Stopper for the filling hole of a robot mop's water tank. The owner opens it at the sink with wet fingers, perhaps every day. Heights are from the tank's top face, at the middle of the hole.

- Hole: 9.0 mm across from −2 to −3.8 mm; above it a recess of 13.4 mm up to the face.
- Beside it, a bed 2 mm deep and 7 to 8 mm wide runs out to 20 mm from the middle.
- The robot's belly lies on the tank's face, so nothing may stand above it.
- Inside, the tank is free down to −11 mm.
- It must hold 20 mbar of air and water, in any position.
- Tap water with a little floor cleaner.
- 60,000 a year.

The pressure is tiny: 20 mbar on a 9 mm hole pushes with 0.13 N. Grip and easy opening decide the shape, so I use soft silicone, which stands water and cleaner and needs no thread. It is pressed in a mould from a charge of rubber.

The shank is 9.5 mm across, 0.25 mm oversize at each side, and hollow below with a wall of about 2 mm. It can therefore yield inward as it goes in. Its end tapers to 8.4 mm to find the hole. A 13 mm flange fills the recess, stops the plug and stays 0.1 mm below the face.

A tab 1 mm thick runs 15 mm out from the middle. That leaves 5 mm of the bed free at its end and 0.9 mm beneath it, so a fingernail gets under and peels the plug out.

The model, in CadQuery:

```python
"""Fill plug. With a tab to pull it by."""

import math
import cadquery as cq

WALL = 2
PULL_TAB = 12  # of the fill plug


def polar(r, angle, centre=(0, 0)):
    return centre[0] + r * math.cos(math.radians(angle)), centre[1] + r * math.sin(math.radians(angle))


def plug(depth):
    """A soft stopper for a well of the tank; z = 0 is the tank's top."""
    recess = 5.5 / 2
    recess_top = recess - (depth - WALL) * math.tan(math.radians(2))
    return (
        cq.Workplane("XZ")
        .polyline([
            (recess, -depth), (4.2, -depth), (4.75, 1 - depth), (4.75, -WALL), (6.5, -WALL), (6.5, -0.1),
            (0, -0.1), (0, -WALL), (recess_top, -WALL),
        ])
        .close()
        .revolve(360, (0, 0, 0), (0, 1, 0))
    )


# The tab's sides run tangent from a 2.6 radius at the plug's axis to the 3 radius of its end
spread = math.degrees(math.acos((3 - 2.6) / PULL_TAB))
end = (-PULL_TAB, 0)
tab = (
    cq.Workplane("XY", origin=(0, 0, -0.1))
    .moveTo(*polar(2.6, spread))
    .lineTo(*polar(3, spread, end))
    .threePointArc(polar(3, 180, end), polar(3, -spread, end))
    .lineTo(*polar(2.6, -spread))
    .close()
    .extrude(-1)
)

result = plug(5).union(tab)
```
